This part turns with a steered front wheel of a patrol robot, and joins its axle to the upright's kingpin. Datum is the middle of the kingpin, which is vertical, 11.97 mm in diameter, and held in jaws 34 mm apart. The stub axle points outward. Its flange, 58 mm across, seats 34 mm from the datum, with a 16 mm pilot 3 mm long and four M5 threads at 12 mm fore and aft by 21 mm up and down. A steering arm 12 mm thick lies against the rear side and is pulled on by one M6 screw, 18 mm out from the datum. A kerb loads the wheel with 500 N, 77 mm out. The pivot works in spray and needs grease. 200 are made a year.

Between the jaws there is room for a block 31.8 mm high; two bush flanges of 1 mm leave 0.2 mm of play. The block is 28 mm wide, so 7 mm of wall stays on each side of the 14 mm bore for the bronze bushes.

That bore is the weakest section: 500 N × 77 mm on two walls of 7 × 31.8 mm gives about 16 MPa. Strength is ample. Steel keeps these thin walls and the 6 mm flange stiff, and holds the thread for a grease nipple. C45 is milled from one block and zinc-plated.

The round flange, 60 mm across, has four 5.5 mm holes, so the axle's screws go in from the inboard side. A 16 mm seat, 3.5 mm deep, centres the axle. The arm's screw passes through the block in a 6.6 mm hole. The nipple's hole enters from the front, away from the arm, and feeds the room between the bushes.

The model, in build123d:

```python
"""Knuckle. Bright steel block with a round flange; z runs outward from the kingpin, and y along it."""

from build123d import *

LEAD_IN = 0.5
BUSH_D = 14
KNUCKLE = (28, 31.8)
FLANGE_D = 60
FLANGE_Z = (28, 34)
FLANGE_SCREWS = [(u, v) for u in (12, -12) for v in (21, -21)]
ARM_SCREW_X = 18
STUB_PILOT = (16, 3.5)
X, Y, Z = Vector(1, 0, 0), Vector(0, 1, 0), Vector(0, 0, 1)


def bore(at, way, d, length, mode=Mode.SUBTRACT):
    """A round hole or boss in the piece being built, from at along way."""
    add(Solid.make_cylinder(d / 2, length, Plane(at, z_dir=way)), mode=mode)


def seat(at, way, d, length):
    """A bore through the piece being built, with a lead-in at each end."""
    bore(at, way, d, length)
    for mouth, inward in ((Vector(at), way), (Vector(at) + way * length, -way)):
        lead_in(mouth, inward, d)


def lead_in(at, way, d):
    add(Solid.make_cone(d / 2 + LEAD_IN, d / 2, LEAD_IN, Plane(at, z_dir=way)), mode=Mode.SUBTRACT)


def holes(points, d):
    """Round holes in the sketch being drawn."""
    add([Pos(*at) * Face(Wire.make_circle(d / 2)) for at in points], mode=Mode.SUBTRACT)


with BuildPart() as p:
    with BuildSketch(Plane.XY.offset(-12)):
        RectangleRounded(*KNUCKLE, 1)
    extrude(amount=12 + FLANGE_Z[0])
    with BuildSketch(Plane.XY.offset(FLANGE_Z[0])):
        Circle(FLANGE_D / 2)
        holes(FLANGE_SCREWS, 5.5)
    extrude(amount=FLANGE_Z[1] - FLANGE_Z[0])
    bore((0, 0, FLANGE_Z[1]), -Z, *STUB_PILOT)  # seat for the stub axle's pilot
    seat((0, -KNUCKLE[1] / 2, 0), Y, BUSH_D, KNUCKLE[1])
    bore((0, 0, 0), -X, 6, 20)  # the nipple points forward, and feeds grease to the room between the bushes
    bore((-20, 0, ARM_SCREW_X), X, 6.6, 40)

result = p.part
```
